Under a drone's seed hopper hangs a spreader; this is its upper shell. 400 a year.

Origin: centre of the hopper neck's end face; x forward, y left, z up.

- Neck: 120 mm outside, with an M5 nut front and rear at z = 15.5, heads 10 x 1 mm. Removal is by hand.
- Gate: flat plate, 22.3 mm bore, top at z = -6, turning 60 degrees on the z axis, anticlockwise from above to open. A toothed sector on its rim, module 2, 15 teeth of 72, reaches from 23 to 97 degrees (from x toward y) when shut and meshes with the servo's 36-tooth pinion. Seed falls through two opposite sectors, 32 degrees wide, radii 36 to 54, centred at 30 and 210 degrees. Felt seals lie above it.
- Stirrer: 8 mm shaft on the z axis, two 8 x 16 x 5 bearings, a 10 x 16 x 4 lip seal.
- Gate servo: axis at y = 108, top at z = 35, hung by its ears at z = 8 on four M3 standoffs 30 mm long.
- Stirrer gearmotor: shaft at (32, -109), top at z = 27, on a plate with three screws.
- Lower case: 204 x 320 mm, x from -110 to 94, six screws at x = -86 and 71, y = 0 and ±134. Its rim lies at z = -7.5 under a 1.5 mm foam gasket squeezed to 1 mm, its screw seats at z = -13.5.
- Cable gland: M12, upright at (-30, -129), above the gearmotor. Pilot lamp: 5 mm, facing aft behind the servo at y = 121, z = 40.5.

Seed presses down with up to 40 N. Dust, fertiliser, rinsing.

Bearings, gate, drives and neck must all line up, so one piece locates them. It is moulded in PA6-GF30 with 2.5 mm walls and parts at its rim.

The neck stands on the deck inside a collar 40.5 mm high, with 0.5 mm play all round. Two keyways let the nut heads slide down and keep the housing from turning. Wing screws pass the collar front and rear.

A central boss holds both bearings, 15 mm apart, with the lip seal on top, above the deck where seed lies. Below the deck the boss continues as a 22.1 mm spigot on which the gate turns. Two pegs stop the gate if the servo overruns.

The drives are too tall for a flat deck, so each gets a box rising 52.5 mm, outside the collar. The servo hangs from four bosses with M3 inserts in its box's roof. The gearmotor's plate sits on three bosses. Six more take the case's screws.

The collar's screw holes and a lamp hole run across the mould's opening direction, so they are drilled.

CAD program (CadQuery, mm):

```python
"""Spreader housing. Its z = 0 lies 127.5 mm below the neck's end face, the brief's origin."""

from math import acos, cos, degrees, pi, radians, sin, tan
import cadquery as cq

DRAFT = 1
CLEAR = {3: 3.4, 4: 4.5, 5: 5.5, 6: 6.6}  # clearance holes, ISO 273 medium
PILOT = {2.9: 2.4, 3.5: 2.8}  # pilot holes for tapping screws
INSERT_D = 4  # M3 heat-set insert
GASKET_T = 1
RIB_ROOT_R = 0.75
NECK_D = 120
NECK_Z = 127.5
NECK_PLAY = 0.5
COLLAR_SCREW_Z, COLLAR_SCREW_ANGLES, COLLAR_RIB_R, HOPPER_NUT_HEAD = 143, (0, 180), 65.2, (10, 1)
CASE_X, CASE_Y, CASE_R, CASE_Z, CASE_WALL = (-110, 94), 160, 30, (92, 120), 2.5
DECK_Z, COLLAR_Z = NECK_Z - CASE_WALL, 168
BOX_X, BOX_Y, BOX_Z = (-76, 57), (83, 143), 180
CASE_PILLARS = [(x, y) for x in (-86, 71) for y in (-134, 0, 134)]
CASE_SEAT_Z = 114
PORT_R, PORT_ANGLE, GATE_SWING = (36, 54), 32, 60  # lets 8 to 10 kg fall a minute
GATE_STOP_R = 65
GATE_STOP_D = 6
GATE_OVERRUN = 2
GATE_Z = CASE_Z[1]
MODULE = 2
GATE_TEETH = 72
PINION_TEETH = 36
BACKLASH = 0.2
SERVO_Y = MODULE * (GATE_TEETH + PINION_TEETH) / 2
SERVO_Z, SERVO_POST_H = 135.6, 30
SERVO_EARS = [(x, y) for x in (-34.85, 14.65) for y in (-5, 5)]  # standard servo, 49.5 x 10
PULLEY_Z = 118.5
WORM_Z = 121
WORM_PLATE_SCREWS = [(-22, -76), (52, -76), (15, -150)]
BEARING_Z, BEARING_SEAT_D, BOSS_D, BOSS_TOP = (123, 138), 15.92, 22, 148
GLAND_AT, PILOT_LAMP = (-30, -129), (121, 168)


def polar(radius, angle):
    return radius * cos(radians(angle)), radius * sin(radians(angle))


def block(us, vs, radius, start, end, draft):
    """A block with rounded corners that narrows by the draft from start up to end."""
    plan = cq.Sketch().rect(us[1] - us[0], vs[1] - vs[0]).vertices().fillet(radius)
    middle = ((us[0] + us[1]) / 2, (vs[0] + vs[1]) / 2, start)
    return cq.Workplane("XY", origin=middle).placeSketch(plan).extrude(end - start, taper=draft)


def pegs(spots, d, start, end, draft=0):
    """Rounds of diameter d at start that narrow by the draft toward end."""
    length = abs(end - start)
    way = cq.Vector(0, 0, 1 if end > start else -1)
    solids = []
    for x, y in spots:
        foot = cq.Vector(x, y, start)
        if draft:
            solids.append(cq.Solid.makeCone(d / 2, d / 2 - length * tan(radians(draft)), length, foot, way))
        else:
            solids.append(cq.Solid.makeCylinder(d / 2, length, foot, way))
    return cq.Workplane("XY").newObject(solids)


AXIS = [(0, 0)]
SERVO_POSTS = [(-x, SERVO_Y + y) for x, y in SERVO_EARS]
COLLAR_D = NECK_D + 2 * CASE_WALL + 2.4  # at the deck


def port(turn):
    """A sector opening through which the grain falls."""
    first, last = turn - PORT_ANGLE / 2, turn + PORT_ANGLE / 2
    return (
        cq.Workplane("XY", origin=(0, 0, DECK_Z))
        .moveTo(*polar(PORT_R[0], first))
        .lineTo(*polar(PORT_R[1], first))
        .threePointArc(polar(PORT_R[1], turn), polar(PORT_R[1], last))
        .lineTo(*polar(PORT_R[0], last))
        .threePointArc(polar(PORT_R[0], turn), polar(PORT_R[0], first))
        .close()
        .extrude(CASE_WALL)
        .edges("|Z")
        .fillet(3)
    )


def housing_skin(inset):
    """The deck with its two drive boxes."""
    skin = block(
        (CASE_X[0] + inset, CASE_X[1] - inset),
        (inset - CASE_Y, CASE_Y - inset),
        CASE_R - inset,
        CASE_Z[1] + GASKET_T,
        DECK_Z + CASE_WALL - inset,
        DRAFT,
    ).faces(">Z").edges().fillet(3.5 - inset)
    near, far = BOX_Y[0] + inset, BOX_Y[1] - inset
    for vs in ((near, far), (-far, -near)):
        box = block((BOX_X[0] + inset, BOX_X[1] - inset), vs, 6 - inset, DECK_Z - 1, BOX_Z - inset, 2)
        skin = skin.union(box.faces(">Z").edges().fillet(3.5 - inset))
    return skin


GATE_TOOTH_NUMBERS = range(-GATE_SWING * GATE_TEETH // 360 - 1, 2)


def gate_stops():
    """Pegs that the ends of the gate's toothed sector meet if the servo overruns."""
    # Involute flanks, 20 degrees; tooth 0 points toward +y
    pitch = MODULE * GATE_TEETH / 2
    roll = acos(pitch * cos(radians(20)) / (pitch - 1.25 * MODULE))
    half_root = degrees((pi * MODULE / 2 - BACKLASH) / (2 * pitch) + tan(radians(20)) - radians(20) - tan(roll) + roll)
    first = 90 + 360 * GATE_TOOTH_NUMBERS[0] / GATE_TEETH - half_root
    last = 90 + 360 * GATE_TOOTH_NUMBERS[-1] / GATE_TEETH + half_root
    clear = GATE_OVERRUN + degrees(GATE_STOP_D / 2 / GATE_STOP_R)
    return [polar(GATE_STOP_R, first - clear), polar(GATE_STOP_R, last + GATE_SWING + clear)]


top = DECK_Z + CASE_WALL
housing = housing_skin(0).cut(housing_skin(CASE_WALL))

# collar round the hopper's neck
housing = housing.union(pegs(AXIS, COLLAR_D, DECK_Z, COLLAR_Z, 0.6))
rib = block((NECK_D / 2 - 1, COLLAR_RIB_R), (-9, 9), 1, DECK_Z, COLLAR_Z, 0.6)
for angle in COLLAR_SCREW_ANGLES:
    housing = housing.union(rib.rotate((0, 0, 0), (0, 0, 1), angle))
# feet of the collar and the drive boxes, without the deck's own rim
housing = housing.edges(
    cq.selectors.BoxSelector((-100, -150, top - 0.1), (85, 150, top + 0.1), boundingbox=True)
).fillet(CASE_WALL / 2)
housing = housing.cut(pegs(AXIS, NECK_D + 2 * NECK_PLAY, top, COLLAR_Z, -0.6).edges("<Z").fillet(NECK_PLAY))

# keyways for the heads of the neck's nuts
widening = 2 * (COLLAR_Z - top) * tan(radians(0.6))
housing = housing.cut(
    cq.Workplane(cq.Plane((0, 0, COLLAR_Z), (1, 0, 0), (0, 0, -1)))
    .rect(NECK_D + 2 * HOPPER_NUT_HEAD[1] - 0.1 + widening, HOPPER_NUT_HEAD[0] + 0.4 + widening)
    .extrude(COLLAR_Z - top, taper=0.6)
)

# bearing boss
housing = housing.union(pegs(AXIS, BOSS_D, DECK_Z, BOSS_TOP, 0.6))
housing = housing.edges(
    cq.selectors.BoxSelector((-12, -12, top - 0.1), (12, 12, top + 0.1), boundingbox=True)
).fillet(CASE_WALL / 2)
housing = (
    housing.union(pegs(AXIS, BOSS_D + 0.1, DECK_Z, GATE_Z - 0.8, 0.6))  # the gate turns on this spigot
    .cut(pegs(AXIS, 16.4, BEARING_Z[0], PULLEY_Z, -3))
    .union(pegs(gate_stops(), GATE_STOP_D, GATE_Z - 1, DECK_Z + 1, -DRAFT))
    .cut(pegs(AXIS, 13.8, BEARING_Z[1], BEARING_Z[0], DRAFT))
    .cut(pegs(AXIS, BEARING_SEAT_D, BEARING_Z[0], BEARING_Z[0] + 5))  # seats for 688 bearings and the lip seal
    .cut(pegs(AXIS, BEARING_SEAT_D, BEARING_Z[1], BOSS_TOP))
    .cut(pegs(AXIS, 16.8, BOSS_TOP, BOSS_TOP - 1, 30))
)
for turn in (0, 180):
    housing = housing.cut(port(turn + GATE_SWING / 2))

# pillars and posts
housing = (
    housing.union(pegs(CASE_PILLARS, 7.5, CASE_SEAT_Z, DECK_Z + 1, -DRAFT))
    .cut(pegs(CASE_PILLARS, PILOT[3.5], CASE_SEAT_Z, DECK_Z, 0.6))
    .union(pegs(WORM_PLATE_SCREWS, 7, WORM_Z, DECK_Z + 1, -DRAFT))
    .union(pegs(WORM_PLATE_SCREWS, 7, DECK_Z + 1, top + 4, 3))
    .cut(pegs(WORM_PLATE_SCREWS, PILOT[3.5], WORM_Z, top + 2))
    .union(pegs(SERVO_POSTS, 7.6, SERVO_Z + SERVO_POST_H, BOX_Z - 1, -DRAFT))
)
# roots of the round posts and ends of the pillars' pilot holes
housing = (
    housing.edges("%CIRCLE")
    .filter(lambda e: e.IsClosed() and min(abs(e.Center().z - z) for z in (DECK_Z, BOX_Z - CASE_WALL)) < 0.01)
    .fillet(RIB_ROOT_R)
)
housing = housing.cut(pegs(SERVO_POSTS, INSERT_D, SERVO_Z + SERVO_POST_H, BOX_Z - CASE_WALL))
housing = housing.cut(pegs([GLAND_AT], 12.3, BOX_Z, BOX_Z - CASE_WALL))

# pilot lamp and the wing screws that hold the spreader on the hopper's neck
housing = housing.cut(
    cq.Workplane("YZ", origin=(BOX_X[0], 0, 0)).moveTo(*PILOT_LAMP).circle(5.1 / 2).extrude(8)
)
screw_hole = cq.Workplane("YZ", origin=(COLLAR_RIB_R - 8, 0, COLLAR_SCREW_Z)).circle(CLEAR[5] / 2).extrude(9)
for angle in COLLAR_SCREW_ANGLES:
    housing = housing.cut(screw_hole.rotate((0, 0, 0), (0, 0, 1), angle))

result = housing
```
